On a robot's turning column, this part strikes a hardened round lever, Ø26, at the end of the first axis's travel and must survive the 24 kN sideways push with which the lever bends. It hangs under a flat seat 98 mm long, which has a row across the radius, 144 mm from the axis: two M10 threads 34 mm apart, and outside them two hard Ø10 pins 72 mm apart that stand out 12 mm. The seat reaches 11 mm inward from the row. The lever stands 180 mm from the axis and touches up to 46 mm outside the row; its end lies 4 mm below the seat when upright and sinks to 17 mm as it bends. The yearly need is 400, for dusty, damp workshops.

The finger is a short cantilever loaded sideways. It is cut from 20 mm plate, because the lever's end sinks to 17 mm below the seat and must still be caught.

It tapers from 34 mm at the root to 18 mm at the tip, 61 mm out, well past the lever. At the foot's edge the arm is up to 36 mm, so 24 kN × 36 mm / (20 × 34² / 6) = 224 MPa. Bending alone would allow a plain steel, but the round lever touches along a short line and would dent it. I use 42CrMo4, hardened and tempered, then blackened and oiled against rust; the black layer alone would not keep out the damp.

The foot is 20 × 92 mm. The pins take the blow and the two screws only hold the finger up. The pin holes are Ø10.2, which leaves room for drilling scatter and distortion in the quench, and 12.5 mm deep but blind, so the pins cannot fall out. Laser cutting gives the outline without tooling; the holes are drilled before hardening.

CAD program (CadQuery, mm):

```python
"""Stop finger. The origin is the middle of the row, on the face that meets the seat; z points down from the seat, and the tip lies toward -x, away from the axis.
FINGER_HOLES and FINGER_DOWELS are the seat's own holes, placed from the robot's first axis and the floor."""

import cadquery as cq

CLEAR = {3: 3.4, 4: 4.5, 5: 5.5, 6: 6.6, 8: 9, 10: 11, 12: 13.5, 16: 18}
JIG_POINT = 0.3  # length of a drill's point in diameters: 118 degrees in a jig

DOWEL = 10
RIM_Z = 268
FINGER_X, FINGER_Z, FINGER_T, FINGER_FOOT, FINGER_DOWEL = -144, RIM_Z + 1, 20, (20, 92), 28
FINGER_HOLES = [(FINGER_X, y, FINGER_Z) for y in (-17, 17)]
FINGER_DOWELS = [(FINGER_X, y, FINGER_Z) for y in (-36, 36)]
FINGER_DOWELS_DEPTH = 16

FINGER_REACH, FINGER_W = 61, (34, 18)  # from its screws; at its root and at its tip
FINGER_PLAY = 0.2


def sink(d, depth):
    """The room of a blind hole drilled in a jig, from the seat's face into the finger."""
    return (
        cq.Workplane("XZ")
        .polyline([(0, 0), (d / 2, 0), (d / 2, depth), (0, depth + JIG_POINT * d)])
        .close()
        .revolve(360, (0, 0, 0), (0, 1, 0))
    )


root, tip = (width / 2 for width in FINGER_W)

foot = cq.Workplane("XY").rect(*FINGER_FOOT).extrude(FINGER_T).edges("|Z").fillet(6.5)

finger = (
    cq.Workplane("XY")
    .polyline([
        (0, root), (-FINGER_FOOT[0] / 2, root), (-FINGER_REACH, tip),
        (-FINGER_REACH, -tip), (-FINGER_FOOT[0] / 2, -root), (0, -root),
    ])
    .close()
    .extrude(FINGER_T)
)

# the corners at the root and at the tip
result = (
    foot.union(finger)
    .edges("|Z")
    .edges(cq.selectors.BoxSelector((-FINGER_REACH - 1, -root - 1, -1), (-1, root + 1, FINGER_T + 1)))
    .fillet(6.5)
)

# screw holes
result = (
    result.faces(">Z")
    .workplane(origin=(0, 0, FINGER_T))
    .pushPoints([(0, y) for _, y, _ in FINGER_HOLES])
    .hole(CLEAR[10])
)

# dowel holes
pin = sink(DOWEL + FINGER_PLAY, FINGER_DOWEL - FINGER_DOWELS_DEPTH + 0.5)
for _, y, _ in FINGER_DOWELS:
    result = result.cut(pin.translate((0, y, 0)))
```
